- Guides a metering piston where it enters the syringe head, and closes the dry side of the piston seal's groove.
- Datum: the joint face between pump block and head, z 0, with z toward the head.
- Block: aluminium, with a 27 mm bore 8 mm deep, ending on a ledge round a 21 mm hole.
- Piston: ground alumina, 20 mm, strokes of 26 mm.
- Head: closes on z 0. Its mouth narrows from 25.5 mm to a 24.2 mm gland at z 1.7, and the gland ends at z 6.2. A 1 mm back-up ring and a seal 2.8 mm wide lie at that end and must have no end play.
- The head comes off for cleaning; the bush must stay in the block.
- Load: at motor stall 4.4 bar acts on the seal's ring, 0.44 x 146 mm² = 64 N toward the block.
- 400 a year; 15 to 40 °C; traces of buffer, detergent and 70% ethanol.

PTFE runs on ground alumina without grease, which could reach the reagent, and it withstands the liquids. The bush is round throughout, so it is turned and bored in one chucking, which keeps the bore true to body and nose.

- **Body:** 27.06 mm by 8 mm long, pressed into the 27 mm seat. With the head on, the 25.5 mm mouth also covers the rim of its shoulder. With the head off, the press alone does not hold the bush in the cold: PTFE shrinks by about 0.3% as it cools past 19 °C, and 0.003 x 27 = 0.08 mm is more than the 0.06 mm of the press. The body therefore has a ridge 27.6 mm across from z -4.5 to -3.5, which snaps into a groove in the seat. Its bevel, toward the ledge, leads it in, and its square side, toward the head, holds: in the cold (27.6 - 0.08 - 27) / 2 = 0.26 mm of it still catches all round. The groove is asked of the pump block's designer: 28 mm across from z -4.6 to -3.4, which leaves 1 mm of wall above and below in the 30 mm high block. The ridge lies free in it and does not close the bore.
- **Bore:** 20.15 mm. The press closes it by roughly its own 0.06 mm, so some running clearance remains on the 20 mm piston.
- **Nose:** 2.4 mm long, which leaves 6.2 - 2.4 = 3.8 mm, just the seal and its back-up ring. The seal therefore cannot shift at each reversal and upset the dose.
- **Nose diameter:** 24.1 mm, which centres the head and leaves a gap of only about 0.06 mm behind the seal.

At stall the nose carries 64 / 137 mm² = 0.5 N/mm², a low pressure even for soft PTFE.

CAD program (OpenSCAD, mm):

```openscad
// Guide bush.

$fn = 96;

PISTON_D = 20;
GLAND_D = 24.2;
BUSH_NOSE = 2.4;
GUIDE_D = 27;
GUIDE_SEAT = 8;
BUSH_BORE = PISTON_D + 0.15;  // the bush is pressed in, and the head closes over its shoulder
BUSH_OUTSIDE = GUIDE_D + 0.06;
RIDGE_D = GUIDE_D + 0.6;  // snaps into a groove in the block's seat, as the cold loosens the press
RIDGE_Z = -4.5;
RIDGE_W = 1;
BUSH_PILOT = GLAND_D - 0.1;

// A round body from its (radius, z) outline.
module turned(points) {
    rotate_extrude()
        polygon(points);
}

turned([
    [BUSH_BORE / 2, -GUIDE_SEAT],
    [BUSH_OUTSIDE / 2, -GUIDE_SEAT],
    [BUSH_OUTSIDE / 2, RIDGE_Z],
    [RIDGE_D / 2, RIDGE_Z + RIDGE_W / 2],  // bevelled toward the ledge
    [RIDGE_D / 2, RIDGE_Z + RIDGE_W],
    [BUSH_OUTSIDE / 2, RIDGE_Z + RIDGE_W],
    [BUSH_OUTSIDE / 2, 0],
    [BUSH_PILOT / 2, 0],
    [BUSH_PILOT / 2, BUSH_NOSE],
    [BUSH_BORE / 2, BUSH_NOSE]
]);
```
